This is the flat cross-member of a small router's gantry; we build one a year. Datum: middle of its underside, x right, y rear, z up, in mm.

Two 12.7 bars run along y at x ±228, z −8.5. Four 13 x 5 ball rollers ride on them, on M4 x 25 axles at y ±57.5, z 4.35, each locked by a 3.2 nut. Upright M4 bolts pass at x ±215.15, y ±45.

On top stand 12.7 thick end plates at x −190.65 and 168.35, with 5 mm dowels at y ±36 and 3.5 screws from below at y ±20, ±52. A motor bracket's 3.5 screws enter at x 201, y −30 and 10.

Below, 3.5 screws hold roller blocks (x −208, y ±22; x 200, y ±45) and drive nuts (x −169 ±13, 155 ±13; y 0).

A 2.9 screw in the rear edge (x −162, z 7) strikes the home switch. Others hold lead clips, in that edge (x −107 and 93, z 6.35) and on top (x −208, y 10; x 200, y 53).

Each end plate presses down with up to 30 N, and pulls up with up to 270 N if the bit crashes.

The end plates stand close to the bars, which keeps the bending moment low even in a crash. At the right, 270 N acts 60 mm inside the bar, giving at most 16 N m. Through the screw and dowel holes about 105 mm of width is left, and a 12.7 mm board then sees 5.7 MPa. HDPE board is strong enough and cheap, and a single piece needs no tooling beyond a router and a drill jig.

It is not stiff, though. At 1000 MPa the beam alone gives about 5 mm under the right end plate in such a crash, and 0.55 mm under the everyday 30 N; the rods that join the end plates lessen both. The crash springs back, but the everyday sag changes as the carriage crosses, so the bed under the work must be skimmed on the machine itself.

The length is 444 mm. Beyond each end come the 3.2 mm nut and half a roller, which puts the roller's middle at 227.7 mm, over the bar. The axles screw 16.8 mm into threads in the beam's ends. A depth of 130 mm leaves 7.5 mm outside the axles.

The dowel holes are reamed 0.08 mm under size, so the dowels stay in the beam when an end plate is lifted off. Pilots from below stop 2.3 mm short of the top, which keeps that face closed.

The model, in CadQuery:

```python
"""Beam. Origin in the middle of the underside."""

import cadquery as cq

REAR = (0, 1, 0)
UP = (0, 0, 1)
DOWN = (0, 0, -1)
SIDES = (-1, 1)
PLATE = 12.7
LEAD_IN = 0.5  # at the mouth of each seat
M2, M3, M4, M6 = 2, 3, 4, 6
ST29, ST35, ST42, WOOD3, WOOD4 = 2.9, 3.5, 4.2, 3, 4  # thread-forming screws
CLEAR = {M2: 2.2, ST29: 3.2, M3: 3.4, ST35: 3.8, M4: 4.5, M6: 6.6}
PILOT = {ST29: 2.2, WOOD3: 2.1, ST35: 2.7, WOOD4: 2.8, ST42: 3.2}
PITCH = {M2: 0.4, M3: 0.5, M4: 0.7, M6: 1}
NUT_H = {M3: 2.4, M4: 3.2, M6: 5.2}
TIP_ROOM = 1.5
PILOT_FLOOR = 2.3  # from the full diameter of a blind pilot to the far face, with room for the drill's point
SHEET_SCREW_L = 9.5
DOWEL_D, DOWEL_L = 5, 16
PRESS = 0.08
BASE_T = 12
AXIS_H = 32  # bars and gantry screws over the base
AXIS_Z = BASE_T + AXIS_H
BAR_D = 12.7
BAR_SPAN = 456
GANTRY_X = -38
SCREW_X = (-207, 117)
BEAM_L, BEAM_D, BEAM_Y, BEAM_Z = 444, 130, 106, 52.5
ROLLER_D, ROLLER_W = 13, 5  # 624
ROLLER_OFFSET = (BAR_D + ROLLER_D) / 2
TOP_ROLLER_Y, SIDE_ROLLER_Y = 57.5, 45
SIDE_ROLLER_X = BAR_SPAN / 2 - ROLLER_OFFSET
AXLE_L = 25
ROLLER_BLOCK_X = 208
ROLLER_BLOCK_SCREW_Y = 22
HEEL_X = 200
GANTRY_NUT_SCREW = 13
END_PLATE_X = (-222.3, 124)
END_PLATE_MID = [x + side * PLATE / 2 for x, side in zip(END_PLATE_X, SIDES)]
END_SCREWS_Y = (-52, -20, 20, 52)
END_DOWELS_Y = (-36, 36)
SHAFT_Y = 96
BRACKET_SCREW_X = 163
BRACKET_SCREW_Y = 20
STRIKER_OFFSET = 5.5
X_SWITCH_X = 12.5
CLIP_T = 1
BEAM_TOP_CLIPS, BEAM_REAR_CLIPS_X = ((-246, 116), (162, 159)), (55, -145)


def facing(out, point):
    """The workplane on a face at point, with z along the face's outward normal."""
    return cq.Workplane(cq.Plane(point, normal=out))


def holes(body, out, points, d, depth, lead_in=0):
    """Holes into the face that looks along out, with a 90 degree chamfer or countersink of lead_in a side."""
    for point in points:
        mouth = body.copyWorkplane(facing(out, point)).pushPoints([(0, 0)])
        if lead_in:
            body = mouth.cskHole(d, d + 2 * lead_in, 90, depth)
        else:
            body = mouth.hole(d, depth)
    return body


def pilot_holes(body, out, points, d, reach):
    """Holes for thread-forming screws that enter by reach."""
    return holes(body, out, points, PILOT[d], reach + TIP_ROOM)


def tapped_holes(body, out, points, d, reach):
    """Blind metric threads for screws that enter by reach, drilled on past the tap."""
    body = holes(body, out, points, d - PITCH[d], reach + 5 * PITCH[d])
    return holes(body, out, points, d, reach + 2 * PITCH[d])


def dowel_holes(body, out, points, d, depth):
    """Reamed blind holes, drilled a little deeper than the reamer goes."""
    body = holes(body, out, points, DOWEL_D - 0.2, depth + 0.5)
    return holes(body, out, points, d, depth, LEAD_IN)


END_SCREWS = [(x, BEAM_Y + y) for x in END_PLATE_MID for y in END_SCREWS_Y]
END_DOWELS = [(x, BEAM_Y + y) for x in END_PLATE_MID for y in END_DOWELS_Y]
HEEL_SCREWS = [(GANTRY_X + HEEL_X, BEAM_Y + side * SIDE_ROLLER_Y) for side in SIDES]
ROLLER_BLOCK_SCREWS = [(GANTRY_X - ROLLER_BLOCK_X, BEAM_Y + side * ROLLER_BLOCK_SCREW_Y) for side in SIDES] + HEEL_SCREWS
GANTRY_NUT_SCREWS = [(x + side * GANTRY_NUT_SCREW, BEAM_Y) for x in SCREW_X for side in SIDES]
BRACKET_SCREWS = [(BRACKET_SCREW_X, SHAFT_Y + side * BRACKET_SCREW_Y) for side in SIDES]
ROLLER_BOLTS = [(GANTRY_X + u * SIDE_ROLLER_X, BEAM_Y + v * SIDE_ROLLER_Y) for u in SIDES for v in SIDES]
TOP_ROLLERS = [((u, 0, 0), (GANTRY_X + u * BEAM_L / 2, BEAM_Y + v * TOP_ROLLER_Y, AXIS_Z + ROLLER_OFFSET)) for u in SIDES for v in SIDES]
X_STRIKER = (SCREW_X[0] + X_SWITCH_X - STRIKER_OFFSET, BEAM_Y + BEAM_D / 2, BEAM_Z + 7)


def local(points, z):
    return [(x - GANTRY_X, y - BEAM_Y, z) for x, y in points]


beam = cq.Workplane("XY").rect(BEAM_L, BEAM_D).extrude(PLATE)
beam = holes(beam, UP, local(ROLLER_BOLTS, PLATE), CLEAR[M4], PLATE)
beam = holes(beam, UP, local(END_SCREWS, PLATE), CLEAR[ST35], PLATE)
beam = dowel_holes(beam, UP, local(END_DOWELS, PLATE), DOWEL_D - PRESS, DOWEL_L / 2)
beam = pilot_holes(beam, REAR, [cq.Vector(X_STRIKER) - cq.Vector(GANTRY_X, BEAM_Y, BEAM_Z)], ST29, SHEET_SCREW_L)
beam = holes(beam, UP, local(BRACKET_SCREWS, PLATE), PILOT[ST35], PLATE)
beam = holes(beam, DOWN, local(ROLLER_BLOCK_SCREWS + GANTRY_NUT_SCREWS, 0), PILOT[ST35], PLATE - PILOT_FLOOR)
beam = pilot_holes(beam, UP, local(BEAM_TOP_CLIPS, PLATE), ST29, SHEET_SCREW_L - 2 * CLIP_T)
beam = pilot_holes(beam, REAR, [(x - GANTRY_X, BEAM_D / 2, PLATE / 2) for x in BEAM_REAR_CLIPS_X], ST29, SHEET_SCREW_L - 2 * CLIP_T)
for out, point in TOP_ROLLERS:
    beam = tapped_holes(beam, out, [cq.Vector(point) - cq.Vector(GANTRY_X, BEAM_Y, BEAM_Z)], M4, AXLE_L - ROLLER_W - NUT_H[M4])

result = beam
```
